Bolted under each jaw of a small parallel gripper, this part touches the workpiece: it lifts frames by pressing outward on flat walls 47 to 50 mm apart, with up to 160 N, and holds 2 mm pins, lying across the jaw travel, against its opposite number with up to 60 N. The jaw offers a flat face 7.3 mm wide with two M2.5 threads and 4 mm centring sleeves, which stand 1.6 mm out of it, at 14 and 22 mm from the gripper's centre when open, and moves 2.5 mm inward from there. Jaws and fingers together must stay within 60 mm, the finger may reach 17 mm below the jaw, customers change it themselves, and the yearly need is 2,000.

Both grips are worked into one side profile, so the finger is milled from bar along that profile and then drilled from both faces. Pins wear the tip, so I use 16MnCr5 and case-harden it there.

The outer face lies 25.5 mm from the centre when open and 23 mm when shut, which spans 51 to 46 mm and covers the frames. It is flat, 8.6 mm wide between its chamfers and 12 mm high.

The tip reaches in to 2.8 mm from the centre and has a 90° V-groove, 1.8 mm wide. A 2 mm pin touches its flanks 1 mm from the root, inside their 1.27 mm length, after 2.3 mm of travel. The tip is 5 mm high with the groove at half height, so the grip force runs straight along it.

The screw heads sink 6 mm into the free face. Sleeve seats 2 mm deep bring a changed finger back to its place.

The model, in build123d:

```python
"""Finger. x runs outward from its tip, which lies 2.8 mm (FINGER_X) from the gripper's centre when open;
z runs up from its free face to the jaw. FINGER_HOLE_X counts from the gripper's centre."""

from math import radians, tan
from build123d import *

EDGE = 0.2  # broken edges and hole mouths
DRILL_POINT = 118
SCREW_HOLE_D = 2.7
SCREW_HEAD_ROOM = 4.7
FINGER_HOLE_X = 18
FINGER_HOLE_PITCH = 8
FINGER_SEAT_D, SLEEVE_DEPTH = 4, 2  # for 4 mm centring sleeves
FINGER_X, FINGER_L, FINGER_W, FINGER_H = 2.8, 22.7, 9, 12
TIP_L, TIP_H, TIP_CHAMFER, VEE_W, VEE_DEPTH, STEP_R = 7.6, 5, 1.3, 1.8, 0.9, 0.4
FINGER_BORE_DEPTH = 6
SIDES = (-1, 1)
FINGER_HOLES = [FINGER_HOLE_X + i * FINGER_HOLE_PITCH / 2 for i in SIDES]


def on_top(points, z):
    """Places on a face that looks up."""
    return [Location((x, y, z)) for x, y in points]


def on_bottom(points, z):
    """Places on a face that looks down."""
    return [Location((x, y, z), (180, 0, 0)) for x, y in points]


class Turned(BasePartObject):
    """A solid of revolution about z, from a closed list of (radius, z)."""

    def __init__(self, points, mode=Mode.ADD):
        outline = Face(Wire.make_polygon([(r, 0, z) for r, z in points]))
        super().__init__(Solid.revolve(outline, 360, Axis.Z), mode=mode)


class Drilled(Turned):
    """A hole along -z in steps of (diameter, depth), with a chamfered mouth; a blind one ends flat, or in the drill's point."""

    def __init__(self, *steps, mouth=EDGE, point=False):
        points, top = [(0, 0)] + [(steps[0][0] / 2 + mouth, 0)] * (mouth > 0), mouth
        for diameter, depth in steps:
            points += [(diameter / 2, -top), (diameter / 2, -depth)]
            top = depth
        tip = point * steps[-1][0] / 2 / tan(radians(DRILL_POINT / 2))
        super().__init__(points + [(0, -top - tip)], mode=Mode.SUBTRACT)


FINGER_SCREWS = [(x - FINGER_X, 0) for x in FINGER_HOLES]
FINGER_PROFILE = [(TIP_CHAMFER, 0), (FINGER_L, 0), (FINGER_L, FINGER_H), (TIP_L, FINGER_H), (TIP_L, TIP_H), (TIP_CHAMFER, TIP_H),
                  (0, TIP_H - TIP_CHAMFER), (0, (TIP_H + VEE_W) / 2), (VEE_DEPTH, TIP_H / 2), (0, (TIP_H - VEE_W) / 2), (0, TIP_CHAMFER)]

with BuildPart() as finger:
    with BuildSketch(Plane.XZ):
        Polygon(*FINGER_PROFILE, align=None)
    extrude(amount=FINGER_W / 2, both=True)
    fillet(finger.edges().filter_by(Axis.Y).sort_by_distance((TIP_L, 0, TIP_H))[0], STEP_R)
    chamfer(finger.edges().filter_by(Axis.Z).group_by(Axis.X)[-1], EDGE)
    with Locations(on_bottom(FINGER_SCREWS, 0)):
        Drilled((SCREW_HEAD_ROOM, FINGER_BORE_DEPTH), (SCREW_HOLE_D, FINGER_H))
    with Locations(on_top(FINGER_SCREWS, FINGER_H)):
        Drilled((FINGER_SEAT_D, SLEEVE_DEPTH))

result = finger.part
```
